- Guides a cable bundle where it leaves the hollow base of a robot, and keeps it off the steel tube below.
- The bundle is 16.4 mm across, in a greased fabric sleeve. It twists by up to 170° each way and slides a little.
- The part sits in the neck of a rubber boot: bore 23.5, 11 mm deep, ending at a shoulder with a bore of 21. It goes in from the open end and must stay without glue.
- Side load from the bent cables: under 20 N.
- Grease, some coolant mist, 5 to 45 °C.
- 3,000 a year.

A sleeve that twists for years needs a smooth, slippery guide that won't cut it. Acetal slides well, with or without grease, and doesn't swell in it.

The bore is 18 mm, 1.6 over the bundle, so the bundle turns freely. Both ends flare to 21 mm over a length of 3 mm: the cables lean over a slope and not over an edge. The upper flare also meets the shoulder's 21 mm bore without a step.

The outside is 25 mm. The rubber neck stretches over it by 1.5 mm, about 6%, and holds it by that alone. A small chamfer on the leading end helps it in. At 10 mm long it fits the neck's 11.

It is turned from bar. At 3,000 a year so simple a ring doesn't repay a mould.

CAD program (build123d, mm):

```python
"""Boot bush. z is the height above the underside of the robot's base; the upper end goes into the neck first."""

import math
from collections import namedtuple
from build123d import *

X, Y, Z = Vector(1, 0, 0), Vector(0, 1, 0), Vector(0, 0, 1)
STOCK = 2.5  # on cast faces that are machined
LEAD_IN = 0.8
PITCH = {3: 0.5, 4: 0.7, 5: 0.8, 6: 1, 8: 1.25, 10: 1.5, 12: 1.75, 16: 2, 20: 2.5}
TAP_DRILL = {3: 2.5, 4: 3.3, 5: 4.2, 6: 5, 8: 6.8, 10: 8.5, 12: 10.2, 16: 14}
DRILL_POINT = math.tan(math.radians(20)) / 2  # of a 140 degree drill, for each mm of diameter
Pocket = namedtuple("Pocket", "name way at size depth above cored fit turn", defaults=(0, STOCK + 0.5, 0, False, 0))
Counterbore = namedtuple("Counterbore", "name way at d above")
Reamed = namedtuple("Reamed", "name way at d depth tip", defaults=(DRILL_POINT,))
Tapped = namedtuple("Tapped", "name way at d depth")


class SlipSeat(Pocket):
    """A bored seat that its rings slide into; its edge is only deburred."""


class Groove(Pocket):
    """A round groove for an O-ring; its size is its mean diameter."""
    width = 3


class OblongGroove(Pocket):
    """A groove for an O-ring round an oblong room; its size is that of its middle line."""
    width = 2


def on(point, way, turn=0):
    """The place whose z axis is `way`, turned about it."""
    return Plane(Vector(point), x_dir=Y if abs(way.X) > 0.7 else X, z_dir=way).location * Rot(0, 0, turn)


def drill_depth(cut):
    return cut.depth + (2 * PITCH[cut.d] if isinstance(cut, Tapped) else 1 if isinstance(cut, Reamed) else 0)


def pilot_drill(cut):
    return TAP_DRILL[cut.d] if isinstance(cut, Tapped) else round(cut.d) - 0.15 if isinstance(cut, Reamed) else cut.d


def cutters(cuts):
    """The solids that machined features take away."""
    solids = []
    for cut in cuts:
        if isinstance(cut, Counterbore):
            tool = Solid.make_cylinder(cut.d / 2, cut.above)
        elif isinstance(cut, Groove):
            tool = turned(tube(cut.size - cut.width, cut.size + cut.width, -cut.depth, 0.2))
        elif isinstance(cut, OblongGroove):
            tool = slab(level(-cut.depth) * (centred(cut.size, cut.width / 2) - centred(cut.size, -cut.width / 2)), Z * (cut.depth + 0.2))
        elif isinstance(cut, Pocket) and isinstance(cut.size, tuple):
            tool = slab(level(-cut.depth) * Rot(0, 0, cut.turn) * centred(cut.size), Z * (cut.depth + cut.above))
        elif isinstance(cut, Pocket):
            d = cut.size
            mouth = [(d, -LEAD_IN), (d + 2 * LEAD_IN, 0), (d + 2 * LEAD_IN, 0.2), (0, 0.2)] if cut.fit and not isinstance(cut, SlipSeat) else [(d, cut.above), (0, cut.above)]
            tool = turned([(0, -cut.depth), (d, -cut.depth), *mouth])
        else:
            d, deep = pilot_drill(cut), drill_depth(cut)
            step = [(d, -cut.depth), (cut.d, -cut.depth)] if isinstance(cut, Tapped) else [(cut.d, -deep)] if isinstance(cut, Reamed) else []
            tool = turned([(0, -deep - d * getattr(cut, "tip", DRILL_POINT)), (d, -deep), *step, (cut.d, 0.2), (0, 0.2)])
        solids += [on(p, cut.way) * tool for p in cut.at]
    return solids


def level(z):
    return Plane.XY.offset(z)


def outline(corners):
    """A face through corners (u, v), or (u, v, radius) where they are rounded."""
    points, bends, edges = [Vector(*c[:2]) for c in corners], [], []
    for k, (p, corner) in enumerate(zip(points, corners)):
        if len(corner) < 3 or not corner[2]:
            bends.append([p])
            continue
        r, a, b = corner[2], (points[k - 1] - p).normalized(), (points[(k + 1) % len(points)] - p).normalized()
        half = math.acos(a.dot(b)) / 2
        bends.append([p + a * r / math.tan(half), p + (a + b).normalized() * (r / math.sin(half) - r), p + b * r / math.tan(half)])
    for bend, following in zip(bends, bends[1:] + bends[:1]):
        if len(bend) == 3:
            edges.append(Edge.make_three_point_arc(*bend))
        if (bend[-1] - following[0]).length > 1e-6:
            edges.append(Edge.make_line(bend[-1], following[0]))
    return Face(Wire(edges))


def oblong(u0, u1, v0, v1, r=0):
    return outline([(u0, v0, r), (u1, v0, r), (u1, v1, r), (u0, v1, r)])


def centred(size, grown=0):
    """An oblong of (width, height, corner radius) about the origin, so much larger all round."""
    w, h, r = size
    return oblong(-w / 2 - grown, w / 2 + grown, -h / 2 - grown, h / 2 + grown, r + grown)


def slab(face, along, edge=0):
    """That face extruded, with the edge at its far end rounded."""
    solid = Solid.extrude(face, along)
    return solid.fillet(edge, max(solid.faces(), key=lambda f: f.center().dot(along)).edges()) if edge else solid


def turned(profile):
    """A solid of revolution about z, from corners (diameter, z) or (diameter, z, radius)."""
    return Solid.revolve(Plane.XZ * outline([(c[0] / 2, *c[1:]) for c in profile]), 360, Axis.Z)


def tube(bore, d, z0, z1, edge=0):
    if not edge:
        return [(bore, z0), (d, z0), (d, z1), (bore, z1)]
    return [(bore, z0), (d - 2 * edge, z0), (d, z0 + edge), (d, z1 - edge), (d - 2 * edge, z1), (bore, z1)]


BUSH_BORE, BUSH_D, BUSH_FOOT, BUSH_TOP = 18, 25, 328, 338
BOOT_BUSH = [(BUSH_BORE + 3, BUSH_FOOT), (BUSH_D, BUSH_FOOT), (BUSH_D, BUSH_TOP - 0.5), (BUSH_D - 1, BUSH_TOP), (BUSH_BORE + 3, BUSH_TOP), (BUSH_BORE, BUSH_TOP - 3), (BUSH_BORE, BUSH_FOOT + 3)]
profile = BOOT_BUSH
cuts = ()

with BuildPart() as piece:
    add(turned(profile))
    if cuts:
        add(cutters(cuts), mode=Mode.SUBTRACT)

result = piece.part
```
